Close the front of a three-pole 400 V contactor; arcs burn just behind. 60,000 a year, three per starter. Zero is the middle pole on the housing's front face; x right, y up, z out.

- Housing: 85 mm high, chambers 10.1 mm wide at x 0 and ±11.3. Two 2.9 mm screws at (5.65, 21.5) and (−5.65, −21.5).
- Fixed contacts and arc plates: hold both down at z −19.
- M5 terminal screws, 8 mm heads, at y ±31: a driver must reach them, but the heads must stop at z −1.6, so that unscrewing opens their clamps.
- Carrier: 4 x 4 mm stem at the centre, 5.5 mm stroke, pressed forward with 3 N.
- M3 control screws at x 21.7, y ±19.5 and ±36.
- Auxiliary block: stands at z 2 and slides 4.5 mm down into place. Its 1.3 mm walls, outer faces at y ±12.5, have windows 4.8 mm wide at x ±12. Its sprung lever locks at (4.4, −24).

The cover insulates, holds parts down and carries the auxiliary block, so it is one injection moulding in flame-retardant nylon, with a 2 mm front plate.

The six holes over the main screws taper from 6.6 to about 6 mm. A driver passes, but the 8 mm head does not. It meets a boss at z −1.6, and further unscrewing pushes the clamp open.

Ribs 19 mm long reach into each chamber and end on the arc plate and the fixed contact, so neither needs a fastener. The carrier's stem runs in a 4.6 mm square hole, 0.3 mm clear on each side, and its shoulder rests behind the plate.

Four hooks, 4.4 mm wide, all point up, with an overhang of 1.4 mm for the block's 1.3 mm walls. The mould's core could form them without a slide, but only through an opening of 4.8 x 1.7 mm under each hook, and these four would lead straight into the outer poles' arc chambers. The block's walls would cover them all but for slits of about 0.2 mm, so hot gas from the arcs could get out at the front and into the block, and freely when the block is off. So the plate is closed under the hooks at its full 2 mm, and two slides in the mould's front half, one from the left and one from the right, form their undersides. They must draw outwards before the mould opens. A tooth at y −24 is ramped above and square below: the lever rides over it and then locks.

At the right the cover steps back over the outer control terminals.

The model, in CadQuery:

```python
"""Front cover. Here z is 95 mm more than in the brief: the housing's front face is at z = 95."""

from math import radians, tan
import cadquery as cq

DRAFT = 0.5
LEFT = -17.95
RIGHT = 26.95
STROKE, OVERTRAVEL = 5.5, 1.5
GAP = STROKE - OVERTRAVEL
POLE_PITCH, SCREW_Y, HOUSING_Y, HOUSING_TOP, COVER_TOP = 11.3, 31, 42.5, 95, 97
COVER_SCREW, COVER_SCREW_SEAT, BOSS_TOP = (POLE_PITCH / 2, 21.5), 94.6, 93.2
CHAMBER_W = 10.1
PAD_TOP = 76
CLAMP_L = 8
PRONG_ROOM = 2.2
MAIN_SCREW_L = 12
MAIN_HEAD_H = 3.2
ARC_Y = (13.5, 18)
ARC_Z = (63.5, 76)
SCREW_STOP = PAD_TOP + PRONG_ROOM + MAIN_SCREW_L + MAIN_HEAD_H
WEB_TOP = 84.5
WEB_Y = 2.95
SHEET = 0.8
MOUTH_W = 7.3
AUX_TIP_T = 0.8
AUX_W = 3.6
AUX_WINDOW = 8
SLIDER_Y = 2
AUX_RISE = SHEET + 2 * AUX_TIP_T + GAP  # from a make contact's seat to its bridge's sill
AUX_SEAT = 65.5
COIL_SEAT = 86
AUX_SILL = AUX_SEAT + AUX_RISE
BREAK_BRIDGE = AUX_SILL + AUX_WINDOW - OVERTRAVEL  # front face of the break contact's bridge
STRIP_X, STRIP_Y, STRIP_TOP, STRIP_STEP, STRIP_SKIRT = 21.7, 25.5, 96, 72.5, 88
COIL_SCREW_Y, AUX_SCREW_Y = 19.5, 36
BLOCK_X = 17.9
NECK_Y = 12.5
BLOCK_PITCH = 8.8
NECK_WALL = 1.3
LUG_X, LUG_W, LUG_Z = 12, 4.4, (98.8, 100.5)
LEVER_X = BLOCK_PITCH / 2
LEVER_Z = (98.2, 99.5)
TOOTH_Y = -24


def lean(length):
    return length * tan(radians(DRAFT))


def ends(x=0):
    """The upper and the lower end of a pole at x."""
    return [cq.Location((x, 0, 0), (0, 0, angle)) for angle in (0, 180)]


POLE_ENDS = [end for i in (-1, 0, 1) for end in ends(POLE_PITCH * i)]
LUGS = [cq.Location((x, y, 0)) for x in (-LUG_X, LUG_X) for y in (-NECK_Y, NECK_Y - NECK_WALL)]


def at(places, tool):
    """Copies of a body at all the places."""
    return tool.newObject([tool.val().moved(place) for place in places])


def prism(outline, start, end):
    """Extrudes a side view from x = start to x = end."""
    return cq.Workplane("YZ", origin=(start, 0, 0)).polyline(outline).close().extrude(end - start)


def block(x0, x1, y0, y1, start, end, angle=DRAFT):
    """A block that has its full size at start, and narrows towards end."""
    return (
        cq.Workplane("XY", origin=((x0 + x1) / 2, (y0 + y1) / 2, start))
        .rect(abs(x1 - x0), abs(y1 - y0))
        .extrude(end - start, taper=angle)
    )


def post(x, y, d, start, end, angle=DRAFT):
    """A round post that has its full size at start, and narrows towards end."""
    return cq.Workplane("XY", origin=(x, y, start)).circle(d / 2).extrude(end - start, taper=angle)


left, right, rear, rib = -LEFT, RIGHT - 0.25, STRIP_TOP - 2, CHAMBER_W / 2 - 0.2
(toe, lug), tooth = LUG_Z, LEVER_Z[0] + 0.7

plate = cq.Sketch().rect(2 * BLOCK_X, 2 * HOUSING_Y).vertices().fillet(0.5)
cover = (
    cq.Workplane("XY", origin=(0, 0, HOUSING_TOP))
    .placeSketch(plate)
    .extrude(COVER_TOP - HOUSING_TOP, taper=DRAFT)
    .union(block(left - 0.25, right, -STRIP_Y, STRIP_Y, rear, STRIP_TOP))
    .union(block(right - 1.2, right, -STRIP_Y + 0.5, STRIP_Y - 0.5, rear, STRIP_SKIRT))
)

# keeps the screw in, so that it drives its clamp open
cover = cover.union(at(POLE_ENDS, post(0, SCREW_Y, 9, HOUSING_TOP, SCREW_STOP)))
cover = cover.cut(at(POLE_ENDS, post(0, SCREW_Y, 6.6, COVER_TOP, SCREW_STOP, 5)))
cover = cover.union(at(POLE_ENDS, block(-4.4, 4.4, HOUSING_Y - 1.4, HOUSING_Y - 0.1, HOUSING_TOP, HOUSING_TOP - 2.5)))
# shuts the arc chamber and holds its plate down
cover = cover.union(at(POLE_ENDS, block(-rib, rib, ARC_Y[1] - 1.5, ARC_Y[1], HOUSING_TOP, ARC_Z[1])))
for side, end in ((-1, PAD_TOP), (1, PAD_TOP + PRONG_ROOM + 0.8)):  # guide the clamp and hold the fixed contact down
    guide = block(-rib, rib, SCREW_Y + side * (CLAMP_L / 2 + 0.2), SCREW_Y + side * (CLAMP_L / 2 + 1.7), HOUSING_TOP, end)
    cover = cover.union(at(POLE_ENDS, guide))

for x, y, end in (
    (-POLE_PITCH / 2, WEB_Y, WEB_TOP),
    (POLE_PITCH / 2, WEB_Y, WEB_TOP),
    (1.5 * POLE_PITCH, SLIDER_Y, AUX_SILL + AUX_WINDOW + 2),
):
    # shuts the carrier's slot in a wall
    cover = cover.union(block(x - 0.7, x + 0.7, -y - 0.3, y + 0.3, HOUSING_TOP, end + 0.4))

cover = (
    cover.union(at(ends(), post(*COVER_SCREW, 8, HOUSING_TOP, BOSS_TOP)))
    .cut(at(ends(), post(*COVER_SCREW, 6.2, COVER_TOP, COVER_SCREW_SEAT)))
    .cut(at(ends(), post(*COVER_SCREW, 3.2, COVER_SCREW_SEAT, BOSS_TOP)))
    .cut(block(-2.3, 2.3, -SLIDER_Y - 0.3, SLIDER_Y + 0.3, COVER_TOP, HOUSING_TOP))
)

# hooks and tooth for the auxiliary block
# slides form the throats from the sides, so the plate stays closed over the arc chambers
throat = [
    (-0.15, COVER_TOP),
    (-0.1, toe),
    (NECK_WALL - 0.4, toe),
    (NECK_WALL + 0.2, toe + 0.5),
    (NECK_WALL + 0.25, COVER_TOP),
]
ramp = [
    (TOOTH_Y, COVER_TOP),
    (TOOTH_Y, tooth),
    (TOOTH_Y + 0.6, tooth),
    (TOOTH_Y + 2.5, tooth - 1),
    (TOOTH_Y + 2.5, COVER_TOP),
]
cover = (
    cover.union(at(LUGS, block(-LUG_W / 2, LUG_W / 2, -2.1, NECK_WALL, COVER_TOP, lug)))
    .cut(at(LUGS, prism(throat, -LUG_W / 2 - 0.2, LUG_W / 2 + 0.2)))
    .union(prism(ramp, LEVER_X - 1.6, LEVER_X + 1.6))
)

for side in (-1, 1):  # steps over the built-in auxiliary terminals
    slant = lean(rear - STRIP_STEP)
    step = [
        (STRIP_Y - 1.4, rear),
        (STRIP_Y - 1.4 + slant, STRIP_STEP),
        (HOUSING_Y - 0.3, STRIP_STEP),
        (HOUSING_Y - 0.3, STRIP_STEP + 1.5),
        (STRIP_Y + slant, STRIP_STEP + 1.5),
        (STRIP_Y, rear),
    ]
    cover = cover.union(prism([(side * y, z) for y, z in step], left, right))
    cover = cover.union(block(right - 1.2, right, side * (STRIP_Y - 3), side * (STRIP_Y - 0.5), rear, COIL_SEAT - 6))

strip_ends = ends(STRIP_X)
mouth = block(-MOUTH_W / 2 - 0.15, MOUTH_W / 2 + 0.15, STRIP_Y - 2, STRIP_Y + 1, COIL_SEAT, COIL_SEAT + 5, 0)  # wire mouth
# backs a break contact at its tip
backing = block(-AUX_W / 2, AUX_W / 2, 5.7, 7, rear, BREAK_BRIDGE + 2 * AUX_TIP_T + SHEET)
cover = (
    cover.cut(at(strip_ends, post(0, COIL_SCREW_Y, 6, STRIP_TOP, rear)))
    .cut(at(strip_ends, post(0, AUX_SCREW_Y, 5, STRIP_STEP + 1.5, STRIP_STEP)))
    .cut(at(strip_ends, mouth))
    .union(at(strip_ends, block(-3, 3, COIL_SCREW_Y - 4.3, COIL_SCREW_Y - 3.1, rear, COIL_SEAT + SHEET)))
    .union(at(strip_ends, backing))
    .union(at(strip_ends, block(-3, 3, AUX_SCREW_Y - 4.5, AUX_SCREW_Y - 3.2, STRIP_STEP, AUX_SEAT + SHEET)))
    .cut(block(STRIP_X - 3, STRIP_X + 3.5, -5.5, 5.5, STRIP_TOP, rear))
    .cut(post(STRIP_X, 8.5, 2.6, STRIP_TOP, rear))
)

result = cover
```
